- End plate of a hollow joint drive in a robot's elbow. It steadies a cable tube and carries two sockets.
- The plastic tube, 11 mm outside, runs through a motor shaft with a 12 mm bore that spins at up to 4,300 rpm. The tube turns slowly, ±165°, and must not touch the shaft.
- All places are from the drive's axis. The plate lies on an encoder 39 mm across and shares the three M2.5 screws that hold encoder and brake: 33 mm circle, at 60, 180 and 300°.
- Each socket is held by one M3 screw that reaches 2.5 mm into the plate: 20.3 mm out at 240°, and 19.3 mm out at 120°.
- Motor and brake leads, up to 3 mm thick, come up at x = 17 mm, between y = -5 and 5.
- The drive goes into the elbow with the plate on it, through a round opening of 50 mm on the same axis.
- 400 a year, enclosed and dry.

The tube has only 0.5 mm of room all round in the shaft. A hole of 11.3 mm lets it move 0.15 mm, and the plate itself can sit 0.2 mm off the axis, since its 2.9 mm holes are loose on the M2.5 screws. At worst that leaves 0.15 mm at the guide, less any error in the places of the holes, which is too little to count on. So the plate must be centred before its screws are tightened, by a pin pushed through the shaft from the other end: 12 mm thick in the shaft and 11.3 mm in the hole, a sliding fit in both. The tube then stays about 0.35 mm clear.

Everything else lies in one plane, so the part is a flat plate: 3 mm DC01, laser-cut, drilled and tapped in a jig, zinc plated. The thickness takes the M3 screws' full 2.5 mm without letting them reach the encoder.

- **Outline:** a 39 mm disc, as large as the encoder under it.
- **Ears:** the socket screws stand at or beyond the disc's edge, so each has a round ear of 3.7 mm radius. The outer one reaches 24 mm from the axis, and passes the 50 mm opening with 1 mm to spare.
- **Flat:** the disc is cut off at x = 13.5, which leaves 2 mm beside the thickest lead.
- **Fastening:** three 2.9 mm holes put it under screws that are there anyway.

The model, in FreeCAD:

```python
"""Small tube guide."""

import math
import FreeCAD as App
import Part
from FreeCAD import Vector

CLEAR = {2.5: 2.9, 3: 3.4, 4: 4.5, 5: 5.5, 8: 9}
SMALL = dict(brake=39, brake_pcd=33, brake_m=2.5, socket_r=12, tube=(11, 9, 22))
GUIDE_T = 3
PLUG = dict(foot=6.6)
POWER, FEEDBACK = dict(w=10, side=1), dict(w=8, side=-1)


def turned(angle, r=1):
    return Vector(r * math.cos(math.radians(angle)), r * math.sin(math.radians(angle)), 0)


def circle_of(pcd, count, start=0):
    return [turned(start + k * 360 / count, pcd / 2) for k in range(count)]


def drilled(places, d, depth):
    return [Part.makeCylinder(d / 2, depth, place) for place in places]


def brake_holes(m):
    return circle_of(m["brake_pcd"], 3, 60)


def feet(m):
    """They lie between the brake's screws, and look away from the leads."""
    return [turned(-120 * c["side"], m["socket_r"] + (c["w"] + PLUG["foot"]) / 2) for c in (POWER, FEEDBACK)]


def end_plate(m, bore):
    """It lies on the encoder, under the brake screws, with an ear for each socket's foot."""
    brake = m["brake"]
    plate = Part.makeCylinder(brake / 2, GUIDE_T)
    # a flat that clears the leads
    plate = plate.cut(Part.makeBox(12, brake, GUIDE_T, Vector(brake / 2 - 6, -brake / 2, 0)))
    ears = [Part.makeCylinder(3.7, GUIDE_T, place) for place in feet(m)]
    plate = plate.multiFuse(ears).removeSplitter()

    holes = [Part.makeCylinder(bore / 2, GUIDE_T)]
    holes += drilled(brake_holes(m), CLEAR[m["brake_m"]], GUIDE_T)  # brake screws
    holes += drilled(feet(m), 3, GUIDE_T)  # sockets
    return plate.cut(holes)


m = SMALL

result = end_plate(m, m["tube"][0] + 0.3)
Part.show(result)
```
